The user turns this lever a quarter turn to switch a dispenser's spout from "deliver" to "return to bottle". It also sets the end stops, keeps the valve plug from dropping out, and holds the spout housing down.

Datum is the plane where the flats on the plug's stem begin. The stem is 7.4 mm round and rises 5.5 mm. Two flats are 5.4 mm apart; a third, 2.4 mm from the axis, faces forward and has a notch at its foot, 1.8 mm high and 0.4 mm deep.

The housing's boss, 14.5 mm across, ends 0.2 mm below datum. Two recesses in it go down to 2.5 mm below datum. With forward as 0° and angles anticlockwise from above, one spans -25 to 115° at 6.1 mm radius, the other 155 to 295° at 5.5 mm. The stem's hole is 7.8 mm.

Turning takes an estimated 0.19 N·m, perhaps 0.31 with the tightest plugs. Gloved fingers should need no more than 15 N, and may push that hard against a stop. Ethanol wipes, 15 to 40 °C. 3,000 a year.

With the finger 19.5 mm from the axis, 0.19 N·m takes just under 10 N. The tightest plugs would take 16 N, just over the limit, so that is to be tested. The handle reaches 22.5 mm from the axis.

Two lugs below the disc run in the recesses. Each is 50° wide, which leaves 90° of the 140° for travel. Their radii are 5.9 and 5.3 mm, so the lever can't go on reversed. Held against the stops with 15 N, they carry about 31 N each, or 5.5 MPa mean shear in the smaller.

At its mouth the socket has 0.05 mm of play on the stem's flats. Its draft uses that up 2.4 mm above datum and makes it 0.065 mm tight at the stem's top. The stem is soft PTFE and gives that much, so the lever goes on with a push. A leaf 1.6 mm thick hangs inside the socket, and its 0.24 mm barb snaps into the notch. The barb is ramped both ways, so the lever pulls off for service. A 14 mm disc over the boss keeps the housing down.

Polypropylene withstands ethanol and the leaf's bending, about 3%. It is injection moulded, and the handle is cored from below to avoid a thick section that would sink. The barb is an undercut in the socket, so the mould must draw the steel behind the leaf first; the leaf can then bend as the rest of the core is pulled.

The model, in CadQuery:

```python
"""Lever."""

import math

import cadquery as cq

DRAFT = 1
BOSS_D = 14.5
LEVER_H = 8
LEVER_L = 22.5
STEM_D, STEM_FLATS, STEM_KEY, STEM_L = 7.4, 5.4, 2.4, 5.5  # two flats drive the plug, and a third keys the lever
CATCH_H = 1.8
LEAF_T = 1.6
LEAF_W = 3.4
LEAF_BARB = 0.24
LUG_ANGLE, LUGS = 50, ((90, 5.9), (270, 5.3))  # the lever's stops as (place, radius), unequal so that it fits one way


def sector(r0, r1, a0, a1):
    """A part of a ring about Z, between two angles."""
    angles = [math.radians(a) for a in (a0, (a0 + a1) / 2, a1)]
    inner, outer = [[(r * math.cos(a), r * math.sin(a)) for a in angles] for r in (r0, r1)]
    return (
        cq.Workplane()
        .moveTo(*inner[0])
        .threePointArc(inner[1], inner[2])
        .lineTo(*outer[2])
        .threePointArc(outer[1], outer[0])
        .close()
    )


outline = (
    cq.Sketch()
    .circle(5.8)
    .polygon([(0, -3), (LEVER_L, -1.6), (LEVER_L, 1.6), (0, 3), (0, -3)])
    .clean()
    .reset()
    .vertices(cq.selectors.BoxSelector((1, -6, -1), (6, 6, 1)))
    .fillet(8)
    .reset()
    .vertices(">X")
    .fillet(1.3)
    .reset()
)
above = (
    cq.Workplane(origin=(0, 0, LEVER_H))
    .transformed(rotate=(0, 2, 0))
    .box(60, 60, 10, centered=(True, True, False))
)
lever = cq.Workplane().placeSketch(outline).extrude(LEVER_H + 1, taper=DRAFT).cut(above)
lever = lever.faces(">Z").edges().fillet(1)
lever = lever.union(cq.Workplane().circle((BOSS_D - 0.5) / 2).extrude(1.5, taper=3))
for lug, r in LUGS:
    lever = lever.union(sector(STEM_D / 2 + 0.2, r, lug - LUG_ANGLE / 2, lug + LUG_ANGLE / 2).extrude(-2))

core = cq.Workplane().center(12, 0).slot2D(7 + 1.7, 1.7).extrude(STEM_L + 0.3, taper=DRAFT)  # cored from below
lever = lever.cut(core)

room = STEM_KEY + LEAF_T + 1.1  # room for the leaf
socket = (
    cq.Sketch()
    .circle((STEM_D + 0.05) / 2)
    .rect(2 * STEM_D, STEM_FLATS + 0.05, mode="i")
    .push([(room / 2, 0)])
    .rect(room, STEM_FLATS + 0.05)
    .reset()
    .clean()
    .vertices(">X")
    .fillet(0.8)
    .reset()
)
lever = lever.cut(cq.Workplane().placeSketch(socket).extrude(STEM_L + 0.3, taper=0.6))

back, barb = STEM_KEY + LEAF_T, STEM_KEY - LEAF_BARB  # the leaf's barb is ramped both ways
leaf = (
    cq.Workplane("XZ")
    .polyline(
        [
            (STEM_KEY, 0),
            (back - 0.1, 0),
            (back, STEM_L + 0.3),
            (STEM_KEY, STEM_L + 0.3),
            (STEM_KEY, CATCH_H),
            (barb, CATCH_H - 0.2),
            (barb, 0.6),
        ]
    )
    .close()
    .extrude(LEAF_W / 2, both=True)
)

result = lever.union(leaf)
```
